- Joins a gear motor's output shaft to the M6 stud that carries an ice paddle.
- Datum: outer face of the shaft's ball bearing. The bearing's inner ring, 11.8 mm across, turns with the shaft; the outer ring stands still.
- Shaft: 6.97 mm, ending at 10.0 mm, with a 2 mm cross hole at 5.5 mm for a split pin. The pin is pushed in by hand from one side.
- Stud: M6, with a hexagon head 7.5 mm across flats lying from 15.4 to 18.4 mm, held for good.
- The paddle's first washer, 18 mm across with a 6.4 mm hole, seats at 24.4 mm.
- Everything must pass a 26 mm hole in the machine's panel.
- Torque: 0.5 N m, 1.8 N m in a jam, both ways. Wet, cold.
- 50,000 a year.

The stud has to stay put under torque in both directions, so the adapter is cast round it: zinc die casting grips the hexagon with no thread to work loose.

The body is a barrel 24 mm long, from 0.4 to 24.4 mm. It is 14.6 mm across at its widest, which passes the panel and leaves about 2 mm of zinc outside the hexagon's corners. The widest line is also the die's parting line, and the curve away from it on both sides gives draft. The lower end is 11.8 mm across, so if it ever touches the bearing it meets only the ring that turns with it.

The bore is drilled, then reamed to 7.0 mm for 10.4 mm, deeper than the shaft's 9.6 mm. About 2 mm of zinc remains between its point and the stud.

The 2.0 mm cross hole is countersunk on one side to lead the pin in. In a jam the pin presses there with 1,800 / 7 = 257 N over 2.75 mm of wall, about 53 MPa.

The model, in CadQuery:

```python
"""Adapter.

z = 0 is the seat of the paddle's first washer, 24.4 mm above the bearing's outer face; z points away from the motor.
SHOULDER_Z and COTTER_Z count from the motor's underside, 54 mm below that face.
"""

from math import cos, radians, tan
import cadquery as cq

SHAFT_D = 7
SHOULDER_Z, ADAPTER_L, BELLY_Z = 78.4, 24, -16
BASE_D, BELLY_D, TOP_D, BORE_DEPTH = 11.8, 14.6, 10.6, 11
COTTER_Z = 59.5
COTTER_HOLE = 2
COTTER_SINK = 3.6
THREAD_D, PITCH, STUD_L, STUD_IN, HEAD_AF, HEAD_H = 6, 1, 16, 6, 7.5, 3  # M6


def make_stud():
    thread = (
        cq.Workplane("XY", origin=(0, 0, -STUD_IN + PITCH))
        .circle(THREAD_D / 2)
        .extrude(STUD_L + STUD_IN - PITCH)
        .faces(">Z")
        .edges()
        .chamfer(0.6 * PITCH)
    )
    under_head = cq.Workplane("XY", origin=(0, 0, -STUD_IN))
    neck = under_head.circle((THREAD_D - 0.65 * PITCH) / 2).extrude(PITCH)
    head = under_head.polygon(6, HEAD_AF / cos(radians(30))).extrude(-HEAD_H)
    return thread.union(neck).union(head)


def arc_middle(start, tangent, end):
    """Middle of the arc that leaves start along tangent and ends at end."""
    chord = cq.Vector(*end) - cq.Vector(*start)
    t, d = cq.Vector(*tangent).normalized(), chord.normalized()
    middle = cq.Vector(*start) + (t + d) * (chord.Length / (2 * (1 + t.dot(d))))
    return middle.x, middle.y


def adapter_body():
    belly = (BELLY_D / 2, BELLY_Z)
    top = (TOP_D / 2, 0)
    base = (BASE_D / 2, -ADAPTER_L)
    return (
        cq.Workplane("XZ")
        .lineTo(*top)
        .threePointArc(arc_middle(belly, (-0.02, 1), top), belly)
        .threePointArc(arc_middle(belly, (-0.02, -1), base), base)
        .lineTo(0, -ADAPTER_L)
        .close()
        .revolve(360, (0, 0, 0), (0, 1, 0))
        .cut(make_stud())
    )


bore = SHAFT_D / 2
end = BORE_DEPTH - ADAPTER_L
# reamed bore with the drill's point
reamed_bore = (
    cq.Workplane("XZ")
    .polyline(
        [
            (0, -ADAPTER_L),
            (bore, -ADAPTER_L),
            (bore, end - 0.6),
            (bore - 0.1, end - 0.6),
            (bore - 0.1, end),
            (0, end + (bore - 0.1) * tan(radians(31))),
        ]
    )
    .close()
    .revolve(360, (0, 0, 0), (0, 1, 0))
)

cotter_plane = cq.Workplane("XZ", origin=(0, -BELLY_D / 2 + 0.25, COTTER_Z - SHOULDER_Z))
result = (
    adapter_body()
    .cut(reamed_bore)
    .copyWorkplane(cotter_plane)
    .pushPoints([(0, 0)])
    .circle(COTTER_SINK / 2)
    .cutBlind(BELLY_D)  # clears the belly outside the countersink
    .pushPoints([(0, 0)])
    .cskHole(COTTER_HOLE, COTTER_SINK, 90)
)
```
